- Steers fan air through a processor's heat sink instead of round it; lifts out by hand.
- Datum: x from the server's middle, y back from the post face, z from the underside. Air flows along y.
- Side walls: inner faces x = ±214.95, 1 thick, each with a notch at y = 384.8 to 405.2, open upward from z = 38.6. Floor z = 1; removable cover z = 42.
- Sink: centred x = 36, y = 421; 90 wide, fins 92 long, top z = 41.5.
- Twelve memory modules, 3.4 thick, at x = 36 ± (53 to 93, pitch 8), top z = 38.25, y = 354 to 488. Their sockets, 6.2 wide, reach z = 10.5, and 24 at the end latches.
- Circuit board: x = -137 to 207, top z = 5.
- Cables, up to 5 mm, pass at x = ±206.5.
- The modules need some air too.
- Warm air, flame-retardant material required. 20,000 a year.

Everything here is a profile of slots at one station, which a moulding gives in one piece: flame-retardant PC-ABS, drawn straight up and down with draft on the hanging wall.

A 1.6 mm roof is drawn at z = 38.6, 0.35 mm above the modules. Two tabs rest in the wall notches, and a rib on top reaches to 0.2 mm below the cover, so the cover keeps the part down and the leak above it is small.

From the roof a wall, 2 mm thick at its root, hangs at y = 421, across the middle of the modules, to 0.3 mm above the floor. It is cut out round the board, sockets and cables. At each module the slot is 4.2 mm wide at the top, leaving 0.4 mm a side, and widens a little downward with the draft, so the modules get a throttled flow and the sink gets the rest.

The sink's opening is 91.4 mm wide, at least 0.7 mm clear each side, and runs up through the roof because the fins stand higher than it.

That leaves only a strip of roof 22.5 mm wide in front of the fins (I = 22.5 x 1.6³ / 12 = 7.7 mm⁴), which the part's own weight, about 0.7 N, would bend by over 10 mm. So the middle does not hang free: it settles 0.3 mm, until the wall's two legs beside the sink stand on the board. There the gap under the cover grows to 0.5 mm, and the roof may touch the modules. So small a load harms neither them nor the board.

The part in FreeCAD (millimetres):

```python
"""Air baffle. Hangs in two notches of the pan; its comb throttles the ways between the modules, so that the sink gets its air."""

import math

import FreeCAD as App
import Part
from FreeCAD import Vector

WIDTH = 434.4
HEIGHT = 43
SKIN = 1.0
DIMPLE = (2, 0.25)
WALL_X = WIDTH / 2 - SKIN - DIMPLE[1]
WALL_IN, CEILING = WALL_X - SKIN, HEIGHT - SKIN
CAGE_X = 198
CABLE_X = (CAGE_X + WALL_IN) / 2
BOARD_Z = 3
BOARD_T = 2.0
BOARD_TOP = BOARD_Z + BOARD_T
CPU = (36, 421)
SINK_W = 90
FIN_L = 92
DIMM_X = [CPU[0] + s * (53 + 8 * i) for s in (-1, 1) for i in range(6)]
BAFFLE_Y, BAFFLE_Z, BAFFLE_T, BAFFLE_TAB = (352, 423), 38.6, 1.6, (395, 20)
DRAFT = 0.6


def span(middle, size):
    return middle - size / 2, middle + size / 2


def block(x, y, z):
    return Part.makeBox(x[1] - x[0], y[1] - y[0], z[1] - z[0], Vector(x[0], y[0], z[0]))


def slot(x, w, z):
    """A slot through the comb, w wide at height z and wider towards its open foot."""
    foot = w / 2 + z * math.tan(math.radians(DRAFT))
    y = CPU[1] - 3
    outline = Part.makePolygon([
        Vector(x - w / 2, y, z),
        Vector(x + w / 2, y, z),
        Vector(x + foot, y, 0),
        Vector(x - foot, y, 0),
        Vector(x - w / 2, y, z),
    ])
    return Part.Face(outline).extrude(Vector(0, 6, 0))


left, right = -137, 207  # system board
b, end, high = BAFFLE_Y[1], WALL_IN - 0.4, BAFFLE_Z + BAFFLE_T

# The wedge narrows along y, so it is made lying down and then stood up
tip = SKIN + 0.3
inset = (BAFFLE_Z - tip) * math.tan(math.radians(DRAFT))
half = end - 0.5
comb = Part.makeWedge(
    -half + inset, tip, -1 + inset, -1, -half,
    half - inset, BAFFLE_Z, 1 - inset, 1, half,
)
comb.rotate(Vector(0, 0, 0), Vector(1, 0, 0), 90)
comb.translate(Vector(0, CPU[1], 0))
for middles, w, z in (
    ([(left + right) / 2], right - left + 1, BOARD_TOP + 0.3),  # board
    ([sum(DIMM_X[i:i + 6]) / 6 for i in (0, 6)], 47, BOARD_TOP + 6),  # sockets
    (DIMM_X, 4.2, BAFFLE_Z),  # modules
    ([CPU[0]], SINK_W + 1.4, BAFFLE_Z),  # sink
    ([-CABLE_X, CABLE_X], 6, BAFFLE_Z),  # cables
):
    for x in middles:
        comb = comb.cut(slot(x, w, z))

baffle = (
    block((-end, end), BAFFLE_Y, (BAFFLE_Z, high))
    .fuse(block(span(0, 2 * WALL_X - 0.2), span(*BAFFLE_TAB), (BAFFLE_Z, high)))
    .fuse(block((-end, end), span(CPU[1], 1.4), (high, CEILING - 0.2)))
    .fuse(comb)
    .cut(block(span(CPU[0], SINK_W + 1.4), (CPU[1] - FIN_L / 2 - 0.5, b), (BAFFLE_Z, HEIGHT)))
    .removeSplitter()
)

result = baffle
Part.show(result)
```
